Design the rear end cover of a tracked robot's hull, 50 a year; it keeps rain and mud out and carries a driving camera and an emergency stop. With x rearward from the hull's end face, y from the centre plane and z from the floor, that face is 250 mm wide and runs from z 92 to 227, with M4 threads 8 mm deep at y ±100, z 103 and 216, and a 1.5 mm foam gasket that must be squeezed to 1 mm. The camera (M24 barrel, 12 mm long) looks rearward at y 0, z 164, and its body may reach into the hull; the 22 mm stop button, whose nut is 26 mm across flats, sits near y 50 and faces up and back, clear of the tracks that swing past at y ±139.

Fifty covers a year don't pay for a mould, and the shape has slanted holes and inner columns, so I print it in PA12 and paint it. The shell is 3 mm thick and 70 mm deep, with its lower edge sloped as well as its upper one.

The upper slope gives the stop button a face that looks about 40° above the horizontal. Inside, a 31 mm spot face leaves a flat 2.5 mm panel for the nut, whose corners measure 30 mm. The camera goes through a 24.5 mm hole in the upright rear wall.

Four solid columns, 13 × 18 mm, take the screws from outside. Their heads sit deep in the columns, 8 mm from the joint, so M4 × 16 screws reach 7 mm into the hull's threads. Round each hole a 10 mm pad stands 1 mm proud. It meets the hull metal and sets the gasket's squeeze, as long as the screw doesn't crush the plastic. So the screws are turned to 0.5 N m only: each then pulls with about 625 N, which is 28 MPa under its head, and PA12 yields near 45 MPa. The 3 N m that is usual for M4 in metal would give six times as much.

The screw holes are open to the weather and come out inside the gasket's ring, where a dry screw would let water past it. So I bed each screw in non-setting sealant, under its head and along its shank in the plastic. That also greases the head: if the friction factor falls from 0.2 to 0.14, 0.5 N m pulls with about 890 N, or 40 MPa, still below the plastic's yield. The last 7 mm, which enter the hull's threads, get threadlocker instead, as 0.5 N m alone won't keep a screw from shaking loose.

CAD program (build123d, mm):

```python
"""Tail fairing. x = 0 is its own joint face, 1 mm behind the hull's end face; y and z are as in the brief.
The stop button stands between the tracks, where neither covers it as it swings."""

import math
from build123d import *

REAMING_STOCK, REAMER_ROOM = 0.2, 1.2  # on the diameter, and under the reamer's end
PITCH = {2.5: 0.45, 3: 0.5, 4: 0.7, 5: 0.8, 6: 1, 8: 1.25, 10: 1.5, 12: 1.75}
CLEARANCE = {2.5: 2.9, 3: 3.4, 4: 4.5, 5: 5.5, 6: 6.6, 8: 9, 10: 11}
HEAD = {2.5: 4.5, 3: 5.5, 4: 7, 5: 8.5, 6: 10, 8: 13}  # ISO 4762
HULL_Y = 125
HULL_TOP = 227
GASKET = 1
FAIRING = ((0, 92), (30, 92), (70, 135), (70, 192), (40, 227), (0, 227))
FAIRING_WALL, FAIRING_CORNER, FAIRING_SCREWS_Y, FAIRING_SCREWS_Z, CAMERA_Z = 3, 22, 100, (103, 216), 164
FAIRING_SEAT = 8
STOP_Y = 50


def sin(degrees):
    return math.sin(math.radians(degrees))


def cos(degrees):
    return math.cos(math.radians(degrees))


def facing(point, way, x_way=None):
    """A place at point whose z points along way. Screws and their holes face out of the work."""
    return Location(Plane(origin=point, x_dir=x_way, z_dir=way))


def along_x(x, y=0, z=0, way=1):
    return facing((x, y, z), (way, 0, 0), (0, 1, 0))


def behind(places, thickness):
    """The same holes as seen from the far side of a wall."""
    return [place * Pos(0, 0, -thickness) * Rot(180, 0, 0) for place in places]


def mirrored(points):
    """An outline from its half at +y."""
    return [*points, *[(p[0], -p[1], *p[2:]) for p in reversed(points) if p[1]]]


def outline(points):
    """A face through corners (x, y) or (x, y, corner size)."""
    ends = []
    for before, here, after in zip([points[-1], *points], points, [*points[1:], points[0]]):
        corner, size = Vector(*here[:2]), here[2] if len(here) > 2 else 0
        back, ahead = (Vector(*before[:2]) - corner).normalized(), (Vector(*after[:2]) - corner).normalized()
        half = back.get_angle(ahead) / 2
        cut = size * cos(half) / sin(half) if size > 0 else -size
        middle = corner + (back + ahead).normalized() * (size / sin(half) - size) if size > 0 else None
        ends.append((corner + back * cut, middle, corner + ahead * cut))
    edges = []
    for (start, middle, end), (following, _, _) in zip(ends, [*ends[1:], ends[0]]):
        if middle is not None:
            edges.append(Edge.make_three_point_arc(start, middle, end))
        elif (end - start).length > 1e-6:
            edges.append(Edge.make_line(start, end))
        if (following - end).length > 1e-6:
            edges.append(Edge.make_line(end, following))
    face = Face(Wire(edges))
    return face if face.normal_at().Z > 0 else -face


def disc(d, at=(0, 0)):
    return Face(Wire.make_circle(d / 2, Plane(origin=(*at, 0))))


def field(x0, x1, y0, y1, corner=0):
    return outline([(x0, y0, corner), (x1, y0, corner), (x1, y1, corner), (x0, y1, corner)])


def panel(length, width, corner=0, at=(0, 0)):
    return field(at[0] - length / 2, at[0] + length / 2, at[1] - width / 2, at[1] + width / 2, corner)


def pad(sketch, z0, z1, at=Location(), mode=Mode.ADD):
    """Extrudes a sketch, or a list of them, from z0 to z1 of the place at."""
    faces = [at * Pos(0, 0, z0) * face for face in (sketch if isinstance(sketch, list) else [sketch])]
    extrude(faces, z1 - z0, dir=Plane(at).z_dir, mode=mode)


def pocket(sketch, z0, z1, at=Location()):
    pad(sketch, z0, z1, at, Mode.SUBTRACT)


def hole(places, d, depth, how="drill", blind=False, sink=0):
    """Holes that are drilled, reamed, tapped or flat-bottomed; sink is the diameter of a 90 degree countersink."""
    steps = [(sink / 2, 0), (d / 2, (d - sink) / 2)] if sink else [(d / 2, 0)]
    steps.append((d / 2, -depth))
    if how == "tap" and blind:
        steps += [((d - PITCH[d]) / 2, -depth), ((d - PITCH[d]) / 2, -depth - 2 * PITCH[d])]
    if how == "ream" and blind:
        steps += [((d - REAMING_STOCK) / 2, -depth), ((d - REAMING_STOCK) / 2, -depth - REAMER_ROOM)]
    drill_point = steps[-1][0] * sin(20) / cos(20) if how == "ream" and blind else 0
    tool = Solid.revolve(Plane.XZ * outline([(0, 0), *steps, (0, steps[-1][1] - drill_point)]), 360, Axis.Z)
    add([place * tool for place in places], mode=Mode.SUBTRACT)


def clear(places, m, depth):
    hole(places, CLEARANCE[m], depth)


def counterbore(places, m, depth, head_depth):
    hole(places, HEAD[m] + 0.5, head_depth, "flat", True)
    clear(places, m, depth)


FAIRING_HOLES = [along_x(0, side * FAIRING_SCREWS_Y, z, -1) for side in (1, -1) for z in FAIRING_SCREWS_Z]
STOP_SEAT = facing((Vector(FAIRING[3][0], STOP_Y, FAIRING[3][1]) + Vector(FAIRING[4][0], STOP_Y, FAIRING[4][1])) / 2,
                   (FAIRING[4][1] - FAIRING[3][1], 0, FAIRING[3][0] - FAIRING[4][0]), (0, 1, 0))  # the middle of the tail's upper slope
buttons = [STOP_SEAT]

reach, wall, side_view = max(x for x, _ in FAIRING), FAIRING_WALL, Plane.XZ.location
with BuildPart() as room:
    inside = ((0, 95), (28.5, 95), (reach - wall, 136), (reach - wall, 191), (38.5, 224), (0, 224))
    pad(outline(inside), wall - HULL_Y, HULL_Y - wall, side_view)
    pad(outline(mirrored([(reach - wall, HULL_Y - wall, 1.5 - FAIRING_CORNER), (0, HULL_Y - wall)])), 0, HULL_TOP, mode=Mode.INTERSECT)
    for place in FAIRING_HOLES:
        pocket(panel(13, 18), -reach, 0, place)
with BuildPart() as fairing:
    pad(outline([(x, z, 4 if x else 0) for x, z in FAIRING]), -HULL_Y, HULL_Y, side_view)
    pad(outline(mirrored([(reach, HULL_Y, -FAIRING_CORNER), (0, HULL_Y)])), 0, HULL_TOP, mode=Mode.INTERSECT)
    add(room.part, mode=Mode.SUBTRACT)
    for place in FAIRING_HOLES:
        pad(disc(10), 0, GASKET, place)  # stops the gasket's squeeze
    counterbore(behind(FAIRING_HOLES, reach), 4, reach + GASKET, reach - FAIRING_SEAT)  # screws bedded in sealant: the holes end inside the gasket's ring
    hole([along_x(reach, 0, CAMERA_Z)], 24.5, wall)
    for place in buttons:
        hole([place], 22.5, wall + 0.5)  # 22 mm stop button
        pocket(disc(31), -wall - 1, -2.5, place)

result = fairing.part
```
